- Covers a hole through which a grease gun reaches a guide block inside a robot's beam.
- The hole is 24 mm across, in an upright sheet-metal wall.
- An M5 screw sits 28 mm straight above the hole's centre.
- It must open without tools, stay attached, and fall shut when let go.
- Fertilizer dust outside; no load but its own weight.
- 1,200 a year, four on each robot.

The lid hangs from the M5 screw and swings aside, so nobody can lose it. Its shape follows from that: a small eye of 8 mm radius round the screw, a disc of 17 mm radius centred 28 mm below, and straight tangents between them. Most of the weight is in the disc, which brings the lid back over the hole.

The disc overlaps the 24 mm hole by 5 mm all round. That keeps out falling dust, though it is no seal.

The 5.5 mm hole turns freely on the screw, provided a lock nut holds the screw without clamping the lid. The blank is laser-cut from 2 mm DC01 with no bends, so it lies flat on the wall and works on either side of the beam.

The model, in CadQuery:

```python
"""Grease lid."""

import math
import cadquery as cq

COVER_T = 2
LID_DROP = 28
CLEAR = {3: 3.4, 4: 4.5, 5: 5.5, 6: 6.6, 8: 9, 10: 11, 12: 13.5, 16: 17.5}

a = math.asin((17 - 8) / LID_DROP)
c, s = math.cos(a), math.sin(a)
small, large = (8 * c, 8 * s), (17 * c, 17 * s - LID_DROP)

lid = (
    cq.Workplane("XY")
    .moveTo(*small)
    .threePointArc((0, 8), (-small[0], small[1]))
    .lineTo(-large[0], large[1])
    .threePointArc((0, -17 - LID_DROP), large)
    .close()
    .moveTo(0, 0)
    .circle(CLEAR[5] / 2)
    .extrude(COVER_T)
)

result = lid
```
